This is the first bone of a prosthetic finger. Datum: the knuckle axis, x along the open finger, z toward its back, y from the middle plane.

- **Knuckle:** a fixed lug, 9.7 mm over its bushes, on a 3 mm pivot.
- **Next joint:** the same width and pivot, at x 38, z 2.
- **Drive:** two links at 3.6 to 4.8 mm off the middle pull a 2 mm pin at x 4.6, z −5.3, with 710 N together in a knock.
- **Coupling link:** on the thumb side, at the same offset, from an anchor pin on the lug at x 4.0, z 4.5, rising past the back near the knuckle.
- **Spring post:** 2 mm, in the other side, at x 32, z 3.
- **Pins:** stainless steel. The drive pin is pressed into both sides, with 0.01 mm of grip in the thumb side and a 2.08 mm knurl under its head in the other. The same knurl holds the spring post. Each pivot is pressed into the thumb side only, with 0.015 mm.
- **Stops:** open on the lug's front face at x 6.1; closed, at 72°, on a housing face at x −6.0.
- **Neighbours:** fingers stand 19 mm apart at the knuckles. The middle and ring fingers lean together, to 16.7 mm at the next joint. Each pivot's head stands out 0.8 mm on the thumb side, and its screw's head 1.6 mm on the other.

A 40 N side push acts at x 86. A rubber pad is glued along the palm side, with a root 1.8 mm deep in the fork. Sweat, knocks. 600 a year.

Two cheeks joined by a web along the back leave the inside free for links and spring. I mill it from 7075-T6 in three set-ups and anodise it black. The film would close the bores by about 0.01 mm, as much as the drive pin's grip, so they are reamed to size after anodising. The pins go in wet with sealant, which keeps sweat out of the bare bores.

It is 14 mm wide with a 9.8 mm fork, so each cheek is 2.1 mm thick and 5 mm stays free between fingers at the knuckles. Between the middle and ring fingers only 2.7 mm is left at the next joint, and the pivots' heads take 2.4 mm of that, so the segment can't be made wider. The side push makes 40 N x 86 mm = 3.4 N m, a push and pull of about 290 N in the cheeks. The 1.3 mm web ties them together.

Round the drive pin each cheek has an ear of 2.4 mm radius. In a knock, 355 N on 2 x 1.4 x 2.1 mm gives 60 MPa. The same ear meets the housing at 72°, and the web's rear edge meets the lug when open, so the stops need no extra parts.

A notch in the web's thumb side, reaching to x 13.4, lets the coupling link rise. Back edges are rounded by 3 mm, palm edges by 1.5 mm, which leaves a flat of 0.6 mm on each cheek for the pad's rim. That is too narrow to hold the pad, so its root is glued between the cheeks as well.

The part in OpenSCAD (millimetres):

```openscad
// Proximal segment.

$fn = 96;
eps = 0.01;

length = 38;  // index finger
FINGER_WIDTH = 14;
FORK_WIDTH = 9.8;
LUG_WIDTH = 7;
FINGER_BACK = 6.5;
WEB = 1.3;
JOINT_RISE = 2;
JOINT_R = 4.5;
EDGE_R = 3;
LINK_WINDOW = 14;
WINDOW_R = 3.2;
EAR_R = 2.4;
PALM_EDGE_R = 1.5;
PIVOT_D = 3;
SCALLOP_R = 2.1;  // from the anchor pin to the face of the open stop
PIN_D = 2;
CHEEK_POST = [-6, 3];

function polar(radius, angle) = radius * [cos(angle), sin(angle)];
function heading(a, b) = atan2(b[1] - a[1], b[0] - a[0]);

crank = polar(7, -49);
anchor = polar(6, 48);
joint = [length, JOINT_RISE];
under_web = FINGER_BACK - WEB;

// Direction from the centres of two arcs to their common tangent.
function tangent(a, b) =
    heading(a, b) - acos((a[2] - b[2]) / norm([b[0] - a[0], b[1] - a[1]]));
function turn(angle) = angle - 360 * floor(angle / 360);

// An outline bounded, anticlockwise, by arcs [x, y, radius] and their tangents.
// A negative radius is hollow.
function contour(corners) = let (n = len(corners)) [
    for (i = [0 : n - 1])
        let (
            c = corners[i],
            start = tangent(corners[(i + n - 1) % n], c),
            end = tangent(c, corners[(i + 1) % n]),
            sweep = c[2] < 0 ? -turn(start - end) : turn(end - start),
            steps = max(1, ceil(abs(sweep) * $fn / 360))
        )
        for (k = [0 : steps])
            [c[0], c[1]] + polar(c[2], start + sweep * k / steps)
];

// A block between limits.
module block(xs, ys, zs) {
    translate([xs[0], ys[0], zs[0]])
        cube([xs[1] - xs[0], ys[1] - ys[0], zs[1] - zs[0]]);
}

function both(width) = [-width / 2, width / 2];

// A round bar across the finger, between two limits in y.
module rod(d, ys, point) {
    translate([point[0], ys[0], point[1]])
        rotate([-90, 0, 0])
            cylinder(d = d, h = ys[1] - ys[0]);
}

// A frame on the straight palm-side edge of the segment.
module palm_edge() {
    slope = heading(crank, joint) - asin((JOINT_R - EAR_R) / norm(joint - crank));
    translate([crank[0], 0, crank[1]])
        rotate([0, -slope, 0])
            translate([0, 0, -EAR_R])
                children();
}

// The back of the finger, with its long edges rounded.
module back_bar() {
    translate([-20, 0, 0])
        rotate([90, 0, 90])
            linear_extrude(length + 40)
                hull() {
                    for (s = [-1, 1])
                        translate([s * (FINGER_WIDTH / 2 - EDGE_R), FINGER_BACK - EDGE_R])
                            circle(EDGE_R);
                    translate([-FINGER_WIDTH / 2, -20])
                        square([FINGER_WIDTH, 1]);
                }
}

// The palm side, with its long edges rounded; the side outline bounds the flat between them.
module palm_bar() {
    flat = FINGER_WIDTH - 2 * PALM_EDGE_R;
    palm_edge()
        translate([-9, 0, 0])
            rotate([90, 0, 90])
                linear_extrude(length + 13) {
                    hull() {
                        for (s = [-1, 1])
                            translate([s * flat / 2, PALM_EDGE_R])
                                circle(PALM_EDGE_R);
                        translate([-FINGER_WIDTH / 2, 19])
                            square([FINGER_WIDTH, 1]);
                    }
                    translate([-flat / 2, -eps])
                        square([flat, 1]);
                }
}

module side() {
    rotate([90, 0, 0])
        linear_extrude(2 * FINGER_WIDTH, center = true)
            polygon(contour([
                [0, 0, 3.4],
                [crank[0], crank[1], EAR_R],
                [joint[0], joint[1], JOINT_R],
                [anchor[0] + SCALLOP_R + 0.5, FINGER_BACK, 0.5],
                [anchor[0], anchor[1], -SCALLOP_R]
            ]));
}

module link_window() {
    inner = LUG_WIDTH / 2 - 0.1;
    translate([0, FINGER_WIDTH, 0])
        rotate([90, 0, 0])
            linear_extrude(FINGER_WIDTH - inner)
                translate([WINDOW_R, under_web + WINDOW_R])
                    offset(r = WINDOW_R)
                        square([LINK_WINDOW - 2 * WINDOW_R, 12 - under_web - 2 * WINDOW_R]);
    // opens the window into the fork
    block([WINDOW_R, LINK_WINDOW - WINDOW_R], [inner, FORK_WIDTH / 2],
          [under_web - 1, under_web + 1]);
}

difference() {
    intersection() {
        back_bar();
        palm_bar();
        side();  // the web's rear edge stops on the lug
    }
    block([-5, length + 6], both(FORK_WIDTH), [-9, under_web]);
    block([length + 2.2, length + 6], both(FORK_WIDTH), [0, FINGER_BACK]);
    link_window();
    for (hole = [[[0, 0], PIVOT_D], [joint, PIVOT_D], [crank, PIN_D]])
        rod(hole[1], both(FINGER_WIDTH + 2 * eps), hole[0]);
    rod(PIN_D, [-FINGER_WIDTH / 2 - eps, 0], [length + CHEEK_POST[0], CHEEK_POST[1]]);
}
```
